A round opening of 168 mm in the shoulder of a hanging robot arm gives access to a 16 mm cable harness, which turns sideways just behind it. The cover for it seats on a 0.8 mm squeezed gasket, in a recess 208 mm in diameter, over six blind M5 threads on a 184 mm circle. Dust and water must stay out. The upper arm swings past outside, so nothing may stand more than 18 mm from the gasket. One goes into each of 100 arms a year.

At 100 a year a sand casting in A356 gives a domed lid cheaply, and only the joint face and the screw holes need machining.

The dome is 14 mm high, inside the 18 mm limit. Its hollow is 7 mm deep and leaves a 7 mm wall in the middle, with some extra room for the harness.

The outline has six lobes. At each screw it reaches a radius of 103 mm, which puts 11 mm of land outside the screw's centre. Between the screws it draws in to 97.5 mm.

Screw seats 10 mm wide leave 5 mm of metal under the heads and sink them to the skin. The outer edge is rounded at 7 mm, and the side leans by 1 mm in 10, so the pattern draws easily.

The part in CadQuery (millimetres):

```python
"""Floor cover."""

from math import atan2, cos, pi, radians, sin
import cadquery as cq


def hull(y, circles, inset=0):
    """The wire at y round a ring of equal circles (u, v, radius) that are listed counter-clockwise."""
    half = pi / len(circles)
    arcs = []
    for u, v, r in circles:
        angles = [atan2(v, u) + turn for turn in (-half, 0, half)]
        arcs.append([(u + (r - inset) * cos(a), v + (r - inset) * sin(a)) for a in angles])
    wire = cq.Workplane("XZ", origin=(0, y, 0)).moveTo(*arcs[0][0]).threePointArc(*arcs[0][1:])
    for start, middle, end in arcs[1:]:
        wire = wire.lineTo(*start).threePointArc(middle, end)
    return wire.close().val()


CLEARANCE = {3: 3.4, 4: 4.5, 5: 5.5, 6: 6.6, 8: 9, 10: 11, 12: 13.5, 16: 17.5, 20: 22}


def ring(pcd, count, start):
    """The places of a bolt circle."""
    angles = [radians(start + 360 * k / count) for k in range(count)]
    return [(pcd / 2 * cos(a), pcd / 2 * sin(a)) for a in angles]


FLOOR_COVER_D = 206
FLOOR_OPENING_D = 168
FLOOR_BOLT_PCD, FLOOR_BOLT_COUNT, FLOOR_BOLT_THREAD, FLOOR_BOLT_START = 184, 6, 5, 30
FLOOR_LOBE_R, FLOOR_SKIN, FLOOR_EDGE, FLOOR_SCREW_SEAT = 62, [(0, 0), (10, 1), (14, 50)], 7, (10, 5)
FLOOR_LOBES = [
    (*p, FLOOR_LOBE_R) for p in ring(FLOOR_COVER_D - 2 * FLOOR_LOBE_R, FLOOR_BOLT_COUNT, FLOOR_BOLT_START)
]

height = FLOOR_SKIN[-1][0]
rim = FLOOR_SKIN[1][0]

# The outside, with its rim rounded
body = cq.Workplane(obj=cq.Solid.makeLoft([hull(-h, FLOOR_LOBES, by) for h, by in FLOOR_SKIN], True))
body = body.edges(
    cq.selectors.BoxSelector((-FLOOR_COVER_D, -rim - 0.1, -FLOOR_COVER_D), (FLOOR_COVER_D, -rim + 0.1, FLOOR_COVER_D))
).fillet(FLOOR_EDGE)

# The room inside
room = (
    cq.Workplane("XY")
    .polyline([(0, 0), (FLOOR_OPENING_D / 2 - 2, 0), (FLOOR_OPENING_D / 2 - 5, -4), (96 / 2, -7), (0, -7)])
    .close()
    .revolve(360, (0, 0, 0), (0, 1, 0))
)

# The sunk screws
seat_d, seat_floor = FLOOR_SCREW_SEAT
result = (
    body.cut(room)
    .copyWorkplane(cq.Workplane("XZ", origin=(0, -height, 0)))
    .pushPoints(ring(FLOOR_BOLT_PCD, FLOOR_BOLT_COUNT, FLOOR_BOLT_START))
    .cboreHole(CLEARANCE[FLOOR_BOLT_THREAD], seat_d, height - seat_floor)
)
```
